Inner end of a drone's folding arm; 160 a year, outdoors. Datum: arm axis x outward, y toward the folding side, x = 0 at the hinge.
- Hinge: vertical 6 mm pin at y 8, in dry bushes of 8 mm outside diameter, within a fork slot 22 wide. The arm folds up to 120°. Open, it must stop on the fork's two prongs, which end at x 24 and, to let the shoulder swing past, slope back from y 7 to x 20 at y 19.
- A hand-turned sleeve locks the joint. Its M39 x 2 thread lies at x 26 to 38 when locked and moves 15 outward to release; it must not come off. Its skirt, 40.4 bore, ends at x 62 when locked and needs a seal (O-ring 37 x 2).
- Carbon tube, 30 outside, joined for life.
- Cable liner, 13.2 outside, along y -7; its 2 mm flange lies under the tube's end.
- Load: 137 N upward at x 455.

Nearly every surface is round about the arm's axis, so I turn the knuckle from 7075-T6 bar and then mill the tongue.

The tongue is 21.9 thick, 0.1 less than the slot, and rounded to 10.2 about the pin so that it can swing. Where it ends, at x 24, the full diameter makes a shoulder that meets the prongs. The 13.5 cable way passes beside the 8 mm bush bore with 4.2 of metal between them.

The M39 x 2 thread runs to x 46. A 40.32 collar starts at x 53: it stops the released sleeve, guides its skirt and holds the O-ring.

The tube's socket is 30.1 in bore and 42 deep, which leaves 40 for the bond above the liner's flange. A 4 mm cross pin at x 49.5 backs the glue, always covered by the sleeve. That is the weakest ring, 36 over 30.1 less the holes: 137 x 405.5 = 56 N m gives 28 MPa even without the tube's help.

The part in build123d (millimetres):

```python
"""Arm knuckle."""

from build123d import *

ROOT_W = 42  # width of the fork's body; here it only sizes the cutting bodies
PRONG_END = 24
FORK_W, FORK_PLAY = 22, 0.1
PIN_Y = 8
BUSH_D = 8
LOOM_Y, LOOM_D = -7, 13.5  # cable way through fork and tongue
TONGUE_D = 36.4
TONGUE_R = TONGUE_D / 2 - PIN_Y  # round the pin
TONGUE_FILLET = 4.5
LOCK_D = 39
LOCK_THREAD_END, RELIEF_D = 46, 36
COLLAR_X, COLLAR_END, COLLAR_PLAY = 53, 66, 0.08
KNUCKLE_END, KNUCKLE_TAIL_D = 72, 35
ORING_BORE = 37
ORING_X = 57
ORING_GROOVE = 2.7
CROSS_PIN_X = 49.5
CROSS_PIN_HOLE = 3.98
SLEEVE_D = 44
SKIRT_BORE = 40.4
COLLAR_D = SKIRT_BORE - COLLAR_PLAY
TUBE_D = 30
BOND = 0.1
KNUCKLE_FLOOR = 30
ALONG_X = Plane.YZ  # sections across an arm: (y, z)


def turned(profile, axis=Axis.Z):
    """A round body from (radius, place along the axis) corners."""
    with BuildPart() as body:
        with BuildSketch(Plane.XZ if axis == Axis.Z else Plane.XY):
            with BuildLine():
                Polyline(*[(r, s) if axis == Axis.Z else (s, r) for r, s in profile], close=True)
            make_face()
        revolve(axis=axis)
    return body.part


THREAD_LEAD = (LOCK_D - TONGUE_D) / 2
KNUCKLE_FRONT = [(TONGUE_D / 2, -TONGUE_R), (TONGUE_D / 2, PRONG_END), (LOCK_D / 2, PRONG_END + THREAD_LEAD), (LOCK_D / 2, LOCK_THREAD_END)]
KNUCKLE_COLLAR = [(COLLAR_D / 2, COLLAR_END), (KNUCKLE_TAIL_D / 2, KNUCKLE_END - 0.5), (KNUCKLE_TAIL_D / 2 - 0.5, KNUCKLE_END)]
KNUCKLE_BORE = [((TUBE_D + BOND) / 2 + 0.6, KNUCKLE_END), ((TUBE_D + BOND) / 2, KNUCKLE_END - 1), ((TUBE_D + BOND) / 2, KNUCKLE_FLOOR)]


def tongue_outline():
    with BuildSketch() as outline:
        Rectangle(2 * KNUCKLE_END, 2 * SLEEVE_D, align=(Align.MIN, Align.CENTER))
        with Locations((0, PIN_Y)):
            Circle(TONGUE_R)
        fillet(outline.vertices().sort_by_distance((0, PIN_Y - TONGUE_R, 0))[0], TONGUE_FILLET)
    return outline.sketch


groove = [(COLLAR_D / 2, ORING_X - ORING_GROOVE / 2), (ORING_BORE / 2, ORING_X - ORING_GROOVE / 2), (ORING_BORE / 2, ORING_X + ORING_GROOVE / 2), (COLLAR_D / 2, ORING_X + ORING_GROOVE / 2)]
relief = [(RELIEF_D / 2, LOCK_THREAD_END), (RELIEF_D / 2, COLLAR_X), (COLLAR_D / 2, COLLAR_X)]
with BuildPart() as knuckle:
    add(turned([(0, -TONGUE_R), *KNUCKLE_FRONT, *relief, *groove, *KNUCKLE_COLLAR, *KNUCKLE_BORE, (0, KNUCKLE_FLOOR)], Axis.X))
    with Locations(*[(PRONG_END, 0, side * ((FORK_W - FORK_PLAY) / 2 + 10)) for side in (-1, 1)]):
        Box(2 * ROOT_W, 2 * ROOT_W, 20, align=(Align.MAX, Align.CENTER, Align.CENTER), mode=Mode.SUBTRACT)
    extrude(tongue_outline(), ROOT_W, both=True, mode=Mode.INTERSECT)
    with BuildSketch(ALONG_X.offset(-TONGUE_R)):
        with Locations((LOOM_Y, 0)):
            Circle(LOOM_D / 2)
    extrude(amount=TONGUE_R + KNUCKLE_FLOOR, mode=Mode.SUBTRACT)
    with Locations((0, PIN_Y)):
        Cylinder(BUSH_D / 2, ROOT_W, mode=Mode.SUBTRACT)
    with Locations((CROSS_PIN_X, 0)):
        Cylinder(CROSS_PIN_HOLE / 2, ROOT_W, mode=Mode.SUBTRACT)

result = knuckle.part
```
